Along the nape of a toy raptor runs a crest of feathers in its own colour, held where the two halves of the body meet. Each half leaves room 2.3 mm deep beside the seam, and two 2.2 mm pegs cross it; with the rear peg as datum, x forward and z up, the other is at (10.5, 6.0), and the opening in the skin follows the nape from (−7, 0) to (15, 15). Children will grab and bend the feathers, and the crest fits the small-parts cylinder, so a 70 N pull may not free it; 200,000 a year are needed, and assembly should take no glue or screw.

Feathers on a toy's neck must bend and not stab, so the crest is moulded in TPE, with the parting at its middle plane.

Its root is a flat slab, 4.5 mm thick, that fills the room between the body halves with 0.1 mm to spare. Two 2.4 mm holes drop over the pegs, and closing the body traps it. A 70 N pull shared by both pegs bears on the rubber with 35 / (2.2 × 4.5) = 3.5 MPa.

Four quills curve back from the root. The largest are ovals of 4.6 by 3.8 mm, and shallow slanting grooves make them look feathered. The lowest quill is about a quarter smaller. If all 70 N hang on that one, its 7 mm² see some 10 MPa, which a soft grade may not bear. Straight out from the nape, the same pull acts 3.1 mm behind the rear peg and levers on it: 70 × (12.1 + 3.1) / 12.1 = 88 N, or 88 / (2.2 × 4.5) = 8.9 MPa, with only 1.2 mm of rubber between that hole and the root's lower edge. On the top quill it acts 4.4 mm ahead of the front peg, which then takes 70 × (12.1 + 4.4) / 12.1 = 95 N, or 95 / (2.2 × 4.5) = 9.6 MPa, with only 1.3 mm of rubber below its hole. Both pulls have to be tested first. If a quill tears, a thicker quill is the remedy; if a hole does, the root must reach 1.5 mm deeper below both pegs.

The model, in CadQuery:

```python
"""Crest. x is forward, z up, and the parting lies at y = 0. The origin is the whole toy's: the rear peg is at x = 55.5, z = 104.7."""

import math
import cadquery as cq

QUILLS = [[(69.5, 114.5), (66, 118.6), (60.3, 121.2), (54, 122), (49.4, 121), (47.2, 118.6)],
          [(63.5, 111.5), (58.3, 114.8), (51.7, 116.1), (45, 115.7), (40.9, 114), (39.6, 111.3)],
          [(57, 108), (51.5, 111.5), (45.3, 111.2), (41, 107.7), (39.2, 103.6), (39.5, 100.2)],
          [(53.5, 104.5), (50.8, 106.6), (48, 107.4), (45.4, 106.6), (43.8, 104.9), (43.2, 102.8)]]
QUILL_RADII, QUILL_Y = (1.6, 2.2, 2.3, 2.2, 1.9, 0.8), 1.9
BARB_PITCH, BARB_SWEEP = 1.6, 50  # the quills are feathered
CREST_ROOT = [(48.3, 104.6), (55.7, 110.7), (65.7, 116.2), (70.3, 119.7), (71.3, 116.5), (71.3, 113.5), (67, 107.8), (55, 101.8), (51, 101.8)]  # under the skin
CREST_PEGS, CREST_PEG, CREST_Y = [(55.5, 104.7), (66, 110.7)], 2.4, 2.25


def pairwise(items):
    return list(zip(items, items[1:]))


def distances(steps):
    """The distance from the start to each place, from the steps between them."""
    runs = [0]
    for step in steps:
        runs.append(runs[-1] + step)
    return runs


def interval(knots, s):
    """The index of the interval between knots that holds s."""
    return min(max(sum(knot <= s for knot in knots) - 1, 0), len(knots) - 2)


def toward(start, length, angle):
    return (start[0] + length * math.cos(math.radians(angle)), start[1] + length * math.sin(math.radians(angle)))


def between(a, b, t):
    return (a[0] + (b[0] - a[0]) * t, a[1] + (b[1] - a[1]) * t)


def xyz(place, y=0):
    return [place[0], y, place[1]]


def smooth(knots, rows):
    """A function that runs through the rows at the knots, and never overshoots them."""
    rates = [[(v - u) / (t1 - t0) for u, v in zip(a, b)] for (a, b), (t0, t1) in zip(pairwise(rows), pairwise(knots))]
    slopes = [rates[0], *([2 * p * q / (p + q) if p * q > 0 else 0 for p, q in zip(a, b)] for a, b in pairwise(rates)), rates[-1]]

    def row_at(s):
        k = interval(knots, s)
        h = knots[k + 1] - knots[k]
        t = min(max((s - knots[k]) / h, 0), 1)
        return [(1 + 2 * t) * (1 - t) ** 2 * a + t * (1 - t) ** 2 * h * p + t * t * (3 - 2 * t) * b + t * t * (t - 1) * h * q
                for a, b, p, q in zip(rows[k], rows[k + 1], slopes[k], slopes[k + 1])]

    return row_at


def spread(rows, step):
    """An even number of rows at equal steps through the given ones."""
    runs = distances(math.hypot((math.dist(a[:2], b[:2]) + math.dist(a[2:4], b[2:4])) / 2, a[4] - b[4]) for a, b in pairwise(rows))
    row_at, count = smooth(runs, rows), 2 * round(runs[-1] / step / 2) + 1
    return [row_at(runs[-1] * k / count) for k in range(count + 1)]


def railed(spine):
    """Rows with rails, from rows (x, z, half height, ...) along a centre line."""
    rows = []
    for k, (x, z, half, *rest) in enumerate(spine):
        a, b = spine[max(k - 1, 0)], spine[min(k + 1, len(spine) - 1)]
        way = math.degrees(math.atan2(b[1] - a[1], b[0] - a[0]))
        rows.append((*toward((x, z), half, way + 90), *toward((x, z), half, way - 90), *rest))
    return rows


def arch(span, high, count):
    """Evenly spaced points (across, up) of a half section, from rail to rail."""
    fine = [(span / 2 * (1 - math.cos(math.pi * k / 120)), high * math.sin(math.pi * k / 120)) for k in range(121)]
    runs = distances(math.dist(a, b) for a, b in pairwise(fine))
    spots = [(interval(runs, runs[-1] * k / count), runs[-1] * k / count) for k in range(count + 1)]
    return [between(fine[i], fine[i + 1], (s - runs[i]) / (runs[i + 1] - runs[i])) for i, s in spots]


def relief(strokes):
    """The height of these swellings and hollows at each place of the side view; they die out toward the parting."""

    def height(x, z, up):
        total = 0
        for x0, z0, x1, z1, half, high in strokes:
            if min(x0, x1) - half < x < max(x0, x1) + half:
                t = ((x - x0) * (x1 - x0) + (z - z0) * (z1 - z0)) / (math.dist((x0, z0), (x1, z1)) ** 2 + 1e-9)
                total += high * max(1 - (math.dist((x, z), between((x0, z0), (x1, z1), min(max(t, 0), 1))) / half) ** 2, 0) ** 2
        return total * min(up / 4, 1)

    return height


def carve(row, points, raised):
    """A half section's points as (x, up, z), lifted by relief, with no overhang toward either rail."""
    span, last = math.dist(row[:2], row[2:4]), len(points) - 1
    lifted = []
    for k, (across, up) in enumerate(points):
        a, b = points[max(k - 1, 0)], points[min(k + 1, last)]
        way = math.atan2(b[1] - a[1], b[0] - a[0])
        rise = raised(*between(row[:2], row[2:4], across / span), up)
        lifted.append([across - rise * math.sin(way), up + rise * math.cos(way) if 0 < k < last else 0])
    for k in range(1, last // 2):
        lifted[k][0] = max(lifted[k][0], lifted[k - 1][0])
        lifted[last - k][0] = min(lifted[last - k][0], lifted[last - k + 1][0])
    return [xyz(between(row[:2], row[2:4], across / span), up) for across, up in lifted]


def spline(points, tangents):
    return cq.Edge.makeSpline(points, tangents=tangents, parameters=list(range(len(points))), scale=False)


def limb(rows, step, count, raised):
    """A whole limb, whose widest line lies at y = 0. Its rows give one half thickness."""
    wires = []
    for row in spread(rows, step):
        side = carve(row, arch(math.dist(row[:2], row[2:4]), row[4], count), raised)
        ring = [cq.Vector(x, way * up, z) for way, half in ((1, side[:-1]), (-1, side[:0:-1])) for x, up, z in half]
        ring = ring[count // 2:] + ring[:count // 2 + 1]
        crown, keel = (ring[1] - ring[-2]) * 0.5, (ring[count + 1] - ring[count - 1]) * 0.5
        wires.append(cq.Wire.assembleEdges([spline(ring[:count + 1], [crown, keel]), spline(ring[count:], [keel * 0.97, crown * 0.97])]))
    return cq.Solid.makeLoft(wires)


def barbs(line):
    """The grooves that sweep from a feather's shaft toward the tip."""
    path = cq.Edge.makeSpline([cq.Vector(x, z, 0) for x, z in line])
    count = round(path.Length() / BARB_PITCH)
    spots = [path.positionAt(k / count).toTuple()[:2] for k in range(count + 1)]
    ways = [math.degrees(math.atan2(b[1] - a[1], b[0] - a[0])) for a, b in pairwise(spots)]
    return [(*toward(spot, 0.9, way + turn), *toward(spot, 4, way + turn), 0.7, -0.9) for spot, way in zip(spots[:-2], ways) for turn in (BARB_SWEEP, -BARB_SWEEP)]


crest = (
    cq.Workplane("XZ")
    .polyline(CREST_ROOT).close()
    .pushPoints(CREST_PEGS).circle(CREST_PEG / 2)
    .extrude(CREST_Y, both=True)
)
for k, line in enumerate(QUILLS):
    size = 1 - 0.08 * k * (k > 1)
    rows = railed([(x, z, r * size, r * size * QUILL_Y / max(QUILL_RADII)) for (x, z), r in zip(line, QUILL_RADII)])
    crest = crest.union(cq.Workplane(obj=limb(rows, 0.35, 12, relief(barbs(line)))))

result = crest
```
